- Middle housing of a fanless 70 mm servo motor: it holds the wound stator and carries its heat to the flange.
- Datum: front face and motor axis. The rear face is at 82 mm.
- Steel stator stack: 60.1 mm outside, from 20 to 71.1 mm, put in from the rear. An end cap 58.3 mm across stands ahead of it.
- Front flange: spigot 61.96 mm, 4.5 long, with O-ring. Four M4 screws on a 70 mm circle, at 30° and every 90°, reach 7.5 mm in.
- Machine bolts: M5 cap heads, 8.5 mm across, on a 75 mm circle on the diagonals, lie against the flange and go in from behind.
- Rear neighbour: 65 H7 bore, sealed; M4 tie screws at (±29.5, ±29.5) reach 8.7 mm in.
- Peak torque 4.74 N m; 65 W of heat; housing up to 92 °C.
- Section within 70 mm square. 4,000 a year.

The stack must stay tight and cool in a housing that reaches 92 °C. Aluminium 6063-T6 conducts well, and the long constant section suits an extrusion, sawn and then turned. It is 69 mm square, with two grooves 3 mm deep in each of two opposite sides.

The 60 mm H7 seat grips the stack by 0.1 mm. Heated to 180 °C, it opens by 23 × 10⁻⁶ × 60 × 160 = 0.22 mm and the stack drops in, led by a 60.3 mm entry. It lands on a shoulder with a 58.6 mm bore, which clears the end cap and leaves a 0.7 mm ledge.

Corner reliefs of 8.8 mm radius and 40 mm length let the M5 bolts in and clear their heads by 0.3 mm. They leave 1.9 mm of wall outside the 62 mm front register. The rear spigot is 64.96 mm, with a groove for a 1.5 mm O-ring. Threads are 10 mm deep in front and 11 mm behind.

The part in build123d (millimetres):

```python
"""Stator housing."""

import math
from build123d import *

FLANGE_T = 9
BODY, BODY_R = 69, 5
BRAKE_HOUSING_AT = 91
LEAD_IN = 0.5  # chamfer of the spigot's tip, and how far the bore's mouths widen all round
FRONT_SCREW_PCD, FRONT_SCREW_TURN = 70, 30
FRONT_TAP_DEPTH = 10
TAP_DRILL = {2.5: 2.05, 3: 2.5, 4: 3.3}
PITCH = {2.5: 0.45, 3: 0.5, 4: 0.7}
DRILL_POINT = 140
FRONT_REGISTER, REAR_REGISTER, SPIGOT_PLAY, SPIGOT_L = 62, 65, 0.04, 4.5  # H7 bores, f7 spigots
RING_GROOVE_DEPTH, RING_GROOVE_W, RING_LAND = 1.2, 2, 1.2  # 20% squeeze; the land lies at the spigot's root
STATOR_HOUSING_L = BRAKE_HOUSING_AT - FLANGE_T
GROOVE_Y, GROOVE_MOUTH, GROOVE_FLOOR, GROOVE_DEPTH, GROOVE_R = 11.3, 7.2, 2, 3, 0.8
TIE_XY, RELIEF_R, RELIEF_L = 29.5, 8.8, 40  # the reliefs clear the heads of M5 cap screws by 0.3
DIMPLE_D, DIMPLE_POINT = 3.3, 118  # in the end wall of each relief
TIE_TAP_DEPTH = 11
STOP_D, STOP_L = 58.6, 7  # shoulder for the stack
ENTRY_D = 60.3  # leads the stack to its seat
LAYERS = 146
SHEET = 0.35
STACK_AT = 29
STACK_L = LAYERS * SHEET
STACK_END = STACK_AT + STACK_L
STATOR_SEAT = 60
FLIP = Rot(180, 0, 0)
UP = (Align.CENTER, Align.CENTER, Align.MIN)


def polar(r, turn):
    return (r * math.cos(math.radians(turn)), r * math.sin(math.radians(turn)))


def slope(length, degrees):
    return length * math.tan(math.radians(degrees))


FRONT_SCREWS = [polar(FRONT_SCREW_PCD / 2, FRONT_SCREW_TURN + 90 * k) for k in range(4)]
TIES = [(TIE_XY, TIE_XY), (-TIE_XY, TIE_XY), (-TIE_XY, -TIE_XY), (TIE_XY, -TIE_XY)]


def half_section(points):
    """A sketch for a revolve about z, from (diameter, z) corners."""
    with BuildSketch(Plane.XZ) as section:
        with BuildLine():
            Polyline([(d / 2, z) for d, z in points], close=True)
        make_face()
    return section.sketch


def drill_depth(d, tap_depth):
    return tap_depth + 3 * PITCH[d]


def tapped_hole(d, tap_depth):
    """A blind tapped hole from z = 0 downward: thread, tap drill and its point."""
    core, deep = TAP_DRILL[d], drill_depth(d, tap_depth)
    with BuildPart() as hole:
        revolve(half_section([(0, 0), (d, 0), (d, -tap_depth), (core, -tap_depth), (core, -deep), (0, -deep - slope(core / 2, 90 - DRILL_POINT / 2))]), Axis.Z)
    return hole.part


def spigot(register, root, way):
    """Outside of a spigot, from its root to its tip, with the O-ring's groove."""
    d, groove = register - SPIGOT_PLAY, register - 2 * RING_GROOVE_DEPTH
    steps = [(d, 0), (d, RING_LAND), (groove, RING_LAND), (groove, RING_LAND + RING_GROOVE_W), (d, RING_LAND + RING_GROOVE_W), (d, SPIGOT_L - LEAD_IN), (d - 2 * LEAD_IN, SPIGOT_L)]
    return [(d, root + way * z) for d, z in steps]


def mouth(d, z, way):
    """A bore's lead-in for an O-ring, from the face inward."""
    return [(d + 2 * LEAD_IN, z), (d, z + way * 2 * LEAD_IN)]


def stator_housing_outline():
    """The extruded section: a rounded square with two grooves in each of the two sides that face along x."""
    with BuildSketch() as outline:
        RectangleRounded(BODY, BODY, BODY_R)
        with Locations(*[Location((side * BODY / 2, y), side * 90) for side in (1, -1) for y in (GROOVE_Y, -GROOVE_Y)]):
            Polygon((-GROOVE_MOUTH / 2, 0), (GROOVE_MOUTH / 2, 0), (GROOVE_FLOOR / 2, GROOVE_DEPTH), (-GROOVE_FLOOR / 2, GROOVE_DEPTH), align=None, mode=Mode.SUBTRACT)
        fillet([v for v in outline.vertices() if abs(v.Y) < GROOVE_Y + GROOVE_MOUTH], GROOVE_R)
    return outline.sketch


def stator_housing_bore():
    """From the rear: entry, stator seat, shoulder, front register."""
    end, stop = STACK_END - FLANGE_T, STACK_AT - FLANGE_T
    return [*mouth(ENTRY_D, STATOR_HOUSING_L + SPIGOT_L, -1), (ENTRY_D, end + 2), (STATOR_SEAT, end), (STATOR_SEAT, stop), (STOP_D, stop), (STOP_D, stop - STOP_L),
            (FRONT_REGISTER, stop - STOP_L), *mouth(FRONT_REGISTER, 0, 1)[::-1]]


tip = STATOR_HOUSING_L + SPIGOT_L
with BuildPart() as housing:
    extrude(stator_housing_outline(), amount=STATOR_HOUSING_L)
    revolve(half_section([(0, STATOR_HOUSING_L), *spigot(REAR_REGISTER, STATOR_HOUSING_L, 1), (0, tip)]), Axis.Z)
    revolve(half_section([(0, tip), *stator_housing_bore(), (0, 0)]), Axis.Z, mode=Mode.SUBTRACT)
    with BuildSketch():
        with Locations(*TIES):
            Circle(RELIEF_R)
    extrude(amount=RELIEF_L, mode=Mode.SUBTRACT)
    with Locations(*[(x, y, RELIEF_L) for x, y in TIES]):
        Cone(DIMPLE_D / 2, 0, slope(DIMPLE_D / 2, 90 - DIMPLE_POINT / 2), align=UP, mode=Mode.SUBTRACT)
    with Locations(*[(x, y, STATOR_HOUSING_L) for x, y in TIES]):
        add(tapped_hole(4, TIE_TAP_DEPTH), mode=Mode.SUBTRACT)
    with Locations(*[Pos(x, y) * FLIP for x, y in FRONT_SCREWS]):
        add(tapped_hole(4, FRONT_TAP_DEPTH), mode=Mode.SUBTRACT)

result = housing.part
```
